Design the front cover for a pneumatic control cabinet in a dusty workshop. The cabinet is a folded sheet box, 260 mm wide and 350 mm high outside, open at the front. Its top and bottom walls each have two 3.2 mm pilot holes for 4.2 mm tapping screws, 86.7 mm to each side of the middle and 11 mm behind the front edge.

Two things on a regulator inside must be reached or read with the cover on. Seen from the front and measured from the cabinet's middle, both lie 25 mm to the left. A setting knob, 32 mm across, is 124 mm below the middle and ends 23.6 mm in front of the cabinet's edge. A round gauge, 40 mm across, is 52 mm below the middle and ends 9.6 mm in front.

The cover carries no load. It comes off for every service. Fifty a year.

The cover is a shallow tray that slips over the cabinet's edge, so dust has to travel back along the overlap to get in at the edge. It is laser-cut from 1.5 mm DC01 sheet, which folds without cracking, and painted. At 50 a year a press tool would not pay.

Outside it measures 263.6 × 353.6 mm, which leaves 0.3 mm of play to the cabinet on each side. The rim is 22 mm deep and overlaps the box by 19 mm. The corners are relieved, so that the four walls fold without tearing and meet with a small gap. Left open, each relief would leave a hole 4.5 mm square in the corner of the face, in front of the cabinet's edge, and dust would get in there without passing the overlap. The gap between the walls, 0.3 mm wide, would run on from there down the rim and let dust in close behind the cabinet's edge. So each corner is welded shut, from the face to the end of the rim, over a copper block held inside. The block carries the weld across the hole and keeps it flush on the inside, where the cabinet has only 0.3 mm of play. The outside is dressed flush before the cover is painted.

Four 4.8 mm holes in the top and bottom rims, 14 mm from the front, line up with the cabinet's pilot holes.

In the face, a 34 mm hole passes the knob and a 42 mm hole the gauge, each with 1 mm all round. Left open, these two gaps would let dust in. So a ring of soft foam, 5 mm thick and 12 mm wide, is glued behind the painted face round each hole. Its bore is 3 mm smaller than the knob or gauge, so that it still presses on them all round when they sit 1 mm off the hole's middle. The knob then stands out by 20.5 mm, enough to grip, and the gauge by 6.5 mm. The model below shows the corners welded and leaves out the foam rings.

The model, in CadQuery:

```python
"""Cabinet cover, lying on its face: the outside is at z = 0 and the rim points up, so +x is to the left as seen from the front."""

import cadquery as cq

SHEET = 1.52
CABINET = (260, 350, 145)
BEND_R = 1.52
RIM = 22
RIM_PLAY = 0.3
RIM_SCREW = 14
TAPPING_CLEAR = 4.8
LOAD_KNOB, LOAD_GAUGE = (-34, 156, 34), (38, 118, 42)
CABINET_UNITS = {"load": ("Load regulator", -25, -90)}


def rounded_block(w, h, d, radius):
    """A block on z = 0 with its lower edges rounded."""
    return cq.Workplane("XY").box(w, h, d, centered=(True, True, False)).faces("<Z").edges().fillet(radius)


def cover_of(case):
    return case[0] + 2 * (SHEET + RIM_PLAY), case[1] + 2 * (SHEET + RIM_PLAY), RIM


def tray(case):
    """A floor with four walls folded up, welded shut at the corners."""
    w, h, d = case
    inside = rounded_block(w - 2 * SHEET, h - 2 * SHEET, d, BEND_R).translate((0, 0, SHEET))
    return rounded_block(w, h, d, BEND_R + SHEET).cut(inside)


def cover_screws(case, outer, z):
    """Two in each end of a cabinet."""
    return (
        cq.Workplane("XZ", origin=(0, 0, z))
        .pushPoints([(-case[0] / 3, 0), (case[0] / 3, 0)])
        .circle(TAPPING_CLEAR / 2)
        .extrude(outer[1], both=True)
    )


def case_cover(case):
    outer = cover_of(case)
    return tray(outer).cut(cover_screws(case, outer, RIM_SCREW))


*_, x, y = CABINET_UNITS["load"]

# After painting, a ring of soft foam is glued behind the face round each of these two holes
result = case_cover(CABINET)
for along, _, hole in (LOAD_KNOB, LOAD_GAUGE):
    result = result.cut(cq.Workplane("XY").center(-x, y + along).circle(hole / 2).extrude(3 * SHEET, both=True))
```
